Stiffener between a square steel column and its foot plate. The column carries a robot arm, whose drive can put 2200 N m on the foot in any direction.

- Datum: the corner between the column's face and the top of the foot.
- The column is 200 square. One stiffener stands in the middle of each face.
- The foot is 20 thick and reaches 70 beyond the column on two sides, 80 on the others.
- M16 bolts stand 46 to 50 out from the faces, 60 to either side of the middle. A spanner must turn on their heads.
- A fillet weld runs round the column's foot.
- On one face a cable opening begins 435 up, on another a cable clamp 227 up.
- 600 a year, all alike, inside a cabinet.

All four have to fit both the short and the long side of the foot, so the shorter one sets the reach: 64 of the 70 available, which leaves room for a weld round the toe.

The stress is low even without them. The 2200 N m over bolts 292 apart is 7.5 kN on a pair, and 46 mm of lever bends the 20 mm foot by only about 28 N/mm², if each bolt's load spreads at 45 degrees to 92 mm of width at the column's face. The gusset is there for stiffness: it ties the plate to the column right out between the bolts.

It is a flat triangle of 10 mm S235, laser-cut, with no bend or machining. It rises 220, just under the cable clamp. The ends are blunt, 15 high at the toe and 12 wide at the top, so that the welds don't run out on a feather edge that burns away. The inner corner is cut off by 12 to pass over the column's own weld.

The model, in build123d:

```python
"""Gusset, drawn lying flat: from the datum corner x runs out along the foot and y up the column; z is the thickness."""

from build123d import *

PLATE = 10
GUSSET = (64, 220)
Z = Vector(0, 0, 1)


def rounded_outline(points, plane=Plane.XY):
    """A sketch through points; a corner (x, y, r) is rounded."""
    with BuildSketch(plane) as outline:
        Polygon(*[p[:2] for p in points], align=None)
        for x, y, r in (p for p in points if len(p) > 2):
            fillet(outline.vertices().sort_by_distance((x, y, 0))[0], r)
    return outline.sketch


def plate(outline, t, holes=(), windows=()):
    """A flat sheet on z = 0, with round holes (x, y, d) and windows (x, y, w, h, r)."""
    extrude(rounded_outline(outline), t, dir=Z)
    pierce(Plane.XY, t, holes, windows)


def pierce(plane, t, holes=(), windows=()):
    """Holes and windows through a sheet that lies from the plane to t above it."""
    if holes or windows:
        with BuildSketch(plane) as cuts:
            for x, y, d in holes:
                with Locations((x, y)):
                    Circle(d / 2)
            for x, y, w, h, r in windows:
                with Locations((x, y)):
                    RectangleRounded(w, h, r)
        extrude(cuts.sketch, t, dir=plane.z_dir, mode=Mode.SUBTRACT)


w, h = GUSSET
with BuildPart() as gusset:
    plate([(12, 0), (w, 0), (w, 15), (12, h), (0, h), (0, 12)], PLATE)

result = gusset.part
```
